Needed 400 times a year, this pivot joins a lift stay to the sliding bar that sets a sewer camera's height, and it is also what meets the lift's end stops. Measured outward from the bar's side face, the bar has a 6 mm counterbore 2.5 mm deep with an M5 thread below it for 7 mm of screw; the stay turns on a 6 mm bush from about 0.1 to 2.5 mm, and a steel flange with a 6.4 mm slot lies from 3.2 to 5.2 mm and must be kept from spreading off. The slot's ends strike with up to 110 N, everything is wet and gritty, and service crews carry a plain screwdriver.

Pivot, stop and retainer fit in one shoulder screw, turned from 303 stainless with a slot cut across its head.

The shoulder is 5.95 mm across, to run in the bush, and 7.9 mm long. Of that, 2.5 mm sits in the bar's counterbore. The rest carries the stay and the flange and leaves 0.2 mm of play under the head.

Sinking the shoulder matters at the stops. The flange's middle is 4.2 mm from the bar, so 110 N gives 0.46 N m. Where the shoulder leans on the counterbore's wall, its full section takes that at 22 MPa. At the thread's 4 mm undercut it would be about 75 MPa, on a notch.

The shoulder has 0.05 mm of play in the counterbore, though, and a tight screw bends too little to take that up. The lever then runs to the counterbore's floor: 110 N at 6.7 mm is 0.74 N m, which the clamped seat and the undercut share. The whole of it would be about 120 MPa of bending at the undercut, and tightening to 1 N m adds a pull of about 1 kN, or 80 MPa. Together that is 200 MPa, above the 190 MPa at which soft 303 may yield, so the seat has to take its share. It does so while it stays shut, for which 0.6 kN is enough. Being wider and stiffer, it leaves the undercut less than half of the bending: at most 60 MPa, and about 160 MPa in all with the pull and twist of tightening. The screw must therefore be set to 1 N m. The counterbore's wall is a backstop, which catches the shoulder should the screw loosen or bend.

The head is 9 mm across, wider than the 6.4 mm slot, and 3 mm high. The undercut lets the shoulder seat fully. Threadlocker holds the screw, since it has to be tight on its shoulder while the stay turns.

The model, in CadQuery:

```python
"""Slider screw. Its shoulder is sunk in the sliding bar, whose counterbore catches it at the lift's stops should the screw loosen or bend.

z = 0 is the shoulder's end, on the counterbore's floor, 2.5 below the bar's side face; +z points outward, to the head.
"""

import cadquery as cq

END_PLAY = 0.2  # of a link on its pivot
PITCH = {1.6: 0.35, 2: 0.4, 2.5: 0.45, 3: 0.5, 4: 0.7, 5: 0.8, 6: 1, 8: 1.25}  # ISO 261 coarse
STEP_Y = 28.5
TOWER_Y = 31
SHEET_T = 2
PIVOT_D = 6
PIVOT_THREAD = 5
PIVOT_HEAD_H = 3
PIVOT_REACH = 7
BUSH_FLANGE_T = 0.5
LINK_Y = TOWER_Y + BUSH_FLANGE_T + END_PLAY
PIVOT_HEAD_Y = LINK_Y + SHEET_T + END_PLAY
SLIDER_HEAD_D = 9
SLIDER_SUNK = 2.5

thread = PIVOT_THREAD
d = PIVOT_D
shoulder = PIVOT_HEAD_Y - STEP_Y + SLIDER_SUNK
head_d = SLIDER_HEAD_D
head_h = PIVOT_HEAD_H

root, top = thread - 1.3 * PITCH[thread], shoulder + head_h
screw = (
    cq.Workplane("XZ")
    .polyline([
        (0, -PIVOT_REACH),
        (thread / 2, -PIVOT_REACH),
        (thread / 2, -1.5),
        (root / 2, -1.5),
        (root / 2, 0),
        ((d - 0.05) / 2, 0),
        ((d - 0.05) / 2, shoulder),
        (head_d / 2, shoulder),
        (head_d / 2, top),
        (0, top),
    ])
    .close()
    .revolve(360, (0, 0, 0), (0, 1, 0))
    .faces("<Z or >Z")
    .edges()
    .chamfer(0.6)
    .cut(cq.Workplane("XY").box(head_d + 1, 1.5, 3).translate((0, 0, top)))
)

result = screw
```
